- Lower half of an exoskeleton's length-adjustable leg link. It carries a joint drive and guides the bar from the joint above.
- Datum: drive axis; Y up the link, X across, Z outward from the bar's inner face.
- Bar: 35 × 6 mm, Z 0 to 6. Its end stands at Y 74 (shortest) to Y 194 (longest). Two acetal strips, 120 × 6 × 1.5 mm, guide its edges, centred on Y 193.
- Drive lug: 38 mm wide, seated at Z 14 up to Y 112; M5 at X ±13, Y 80 and 104; 4 mm dowels at X ±13, Y 92.
- Index plunger: M12 × 1.5 at Y 245.
- Circuit board: underside at Z 14, M3 at X ±15, Y 184 and 227. Its hot resistor lies at Z 9, Y 140 to 161, M3 at Y 145.6.
- Closing plate and cuff brackets: M3 at X ±21.8, Y 78, 124, 174, 212, 244.
- Wire support: 2.9 mm screws from below at X ±21.4, Y 115.
- Load: 55 N m about the drive axis.
- 120 a year.

At the longest setting only 59 mm of bar lies between the strips, and there it must pass on 55 N m. With the pressure rising toward both ends, the couple's arm is about 39 mm, so each side takes 1.4 kN. That calls for strong walls: 7075, milled from flat bar, first bosses and holes, then the slide from the other side.

The strips sit in pockets with 0.1 mm of play to the bar on each side. Small round reliefs in the corners give them square ends to bear on. The walls are 5.4 mm thick beside the strips, where the M3 screws need metal, and thin to 2.7 mm between screws.

The web is 2.85 mm thick. It has windows to save mass, but stays whole under the resistor to draw off its heat. Only the lug's seat, the board's bosses and a 19 mm plunger boss rise to Z 14. The plunger gets 7.5 mm of thread.

The part in FreeCAD (millimetres):

```python
"""Link channel."""

import FreeCAD as App
import Part
from FreeCAD import Vector

CLEAR = {2.5: 2.9, 3: 3.4, 4: 4.5, 5: 5.5, 6: 6.6, 8: 9}
BAR_W, BAR_T = 35, 6
DOWEL_SEAT = 3.98
BEARING_Z = 14
LUG_END = 112
CHANNEL_W, CHANNEL_FROM, CHANNEL_TO, CHANNEL_WEB_Z, SLIDE_PLAY, SLIDE_W = 49, 73, 260, 9, 0.15, 36
CHANNEL_WAISTS = [(87, 105), (144, 165), (183, 203), (221, 235)]
LINER_T, LINER_L, LINER_Y, LINER_PLAY = 1.5, 120, 193, 0.1
PLUNGER_Y = 245
PLUNGER_D = 12
JOINT_BOARD_Y = 198
RESISTOR = (15.8, 20.7, 5)
RESISTOR_Y = -37
RESISTOR_HOLE_Y = -52.4
CUFFS = {"thigh": dict(low=54, rows=(24, 120)),
         "shank": dict(low=106, rows=(18, 106))}
BRACKET_ROWS = {link: [c["low"] + z for z in c["rows"]] for link, c in CUFFS.items()}
RAIL_Z = 92


def both(points):
    """Each point and its mirror image across the middle."""
    return [(s * x, y) for x, y in points for s in (-1, 1)]


LUG_HOLES, LUG_DOWELS = both([(13, 80), (13, 104)]), both([(13, RAIL_Z)])
PLATE_SCREW_X, PLATE_END_SCREW = 21.8, 244
PLATE_SCREWS = both([(PLATE_SCREW_X, y) for y in sorted(sum(BRACKET_ROWS.values(), [PLATE_END_SCREW]))])
BRIDGE_Y = 115
BRIDGE_SCREWS = both([(21.4, BRIDGE_Y)])
JOINT_BOARD_HOLES = both([(15, -14), (15, 29)])
BOARD_BOSSES, RESISTOR_SCREW = [(x, JOINT_BOARD_Y + y) for x, y in JOINT_BOARD_HOLES], [(0, JOINT_BOARD_Y + RESISTOR_HOLE_Y)]


def cylinders(points, d, z0, z1):
    return [Part.makeCylinder(d / 2, z1 - z0, Vector(x, y, z0)) for x, y in points]


def block(x0, x1, y0, y1, z0, z1, radius=0):
    """A box, with its upright edges rounded if a radius is given."""
    box = Part.makeBox(x1 - x0, y1 - y0, z1 - z0, Vector(x0, y0, z0))
    if radius:
        box = box.makeFillet(radius, [e for e in box.Edges if e.BoundBox.ZLength > 1])
    return box


def slot(x, y0, y1, width, z0, z1):
    """A slot along y, from one end's centre to the other's."""
    r = width / 2
    a, b = Vector(x + r, y0, z0), Vector(x + r, y1, z0)
    c, d = Vector(x - r, y1, z0), Vector(x - r, y0, z0)
    wire = Part.Wire([
        Part.LineSegment(a, b).toShape(),
        Part.Arc(b, Vector(x, y1 + r, z0), c).toShape(),
        Part.LineSegment(c, d).toShape(),
        Part.Arc(d, Vector(x, y0 - r, z0), a).toShape(),
    ])
    return Part.Face(wire).extrude(Vector(0, 0, z1 - z0))


def channel_web():
    """Its walls are thinned between the screws."""
    web = block(-CHANNEL_W / 2, CHANNEL_W / 2, CHANNEL_FROM, CHANNEL_TO, -SLIDE_PLAY, CHANNEL_WEB_Z, 2)
    waists = [slot(s * (PLATE_SCREW_X + 7), y0, y1, 14, -1, CHANNEL_WEB_Z + 1)
              for s in (-1, 1) for y0, y1 in CHANNEL_WAISTS]
    return web.cut(waists)


def channel_pads():
    """What stands above the web: the seat of the lug, the board's bosses and the plunger's boss."""
    seat = block(-CHANNEL_W / 2 + 5, CHANNEL_W / 2 - 5, CHANNEL_FROM + 1, LUG_END - 1, CHANNEL_WEB_Z, BEARING_Z, 5)
    return [seat,
            *cylinders(BOARD_BOSSES, 2 * 3.2, CHANNEL_WEB_Z, BEARING_Z),
            *cylinders([(0, PLUNGER_Y)], 2 * 9.5, CHANNEL_WEB_Z, BEARING_Z)]


LINER_SEAT, RELIEF_D = BAR_W / 2 + LINER_PLAY + LINER_T, 4
LINER_RELIEFS = both([(LINER_SEAT - 0.6, LINER_Y + s * (LINER_L - RELIEF_D + 0.4) / 2) for s in (-1, 1)])  # they give the liners square ends to bear on


def liner_pocket():
    return block(-LINER_SEAT, LINER_SEAT, LINER_Y - LINER_L / 2, LINER_Y + LINER_L / 2, -1, BAR_T + SLIDE_PLAY, 3.5)


def channel_windows():
    """The web stays whole under the brake resistor."""
    resistor = JOINT_BOARD_Y + RESISTOR_Y
    return [block(-11, 11, LUG_END + 10, resistor - RESISTOR[1] - 2, 0, BEARING_Z, 6),
            block(-11, 11, resistor + 2, BOARD_BOSSES[-1][1], 0, BEARING_Z, 6),
            slot(0, CHANNEL_FROM + 12, LUG_END - 11, 14, 0, BEARING_Z)]


part = channel_web().multiFuse(channel_pads()).removeSplitter()
part = part.cut(block(-SLIDE_W / 2, SLIDE_W / 2, CHANNEL_FROM, CHANNEL_TO, -1, BAR_T + SLIDE_PLAY))
part = part.cut(liner_pocket()).removeSplitter()
part = part.cut(cylinders(LINER_RELIEFS, RELIEF_D, -1, BAR_T + SLIDE_PLAY)).removeSplitter()
part = part.cut(channel_windows())

holes = cylinders(LUG_HOLES, 5, BAR_T, BEARING_Z)
holes += cylinders(LUG_DOWELS, DOWEL_SEAT, BAR_T, BEARING_Z)
holes += cylinders(BOARD_BOSSES + PLATE_SCREWS + RESISTOR_SCREW, 3, -1, BEARING_Z)
holes += cylinders(BRIDGE_SCREWS, CLEAR[3], -1, CHANNEL_WEB_Z)
holes += cylinders([(0, PLUNGER_Y)], PLUNGER_D, BAR_T, BEARING_Z)  # M12 x 1.5 for the index plunger

result = part.cut(holes).removeSplitter()
Part.show(result)
```
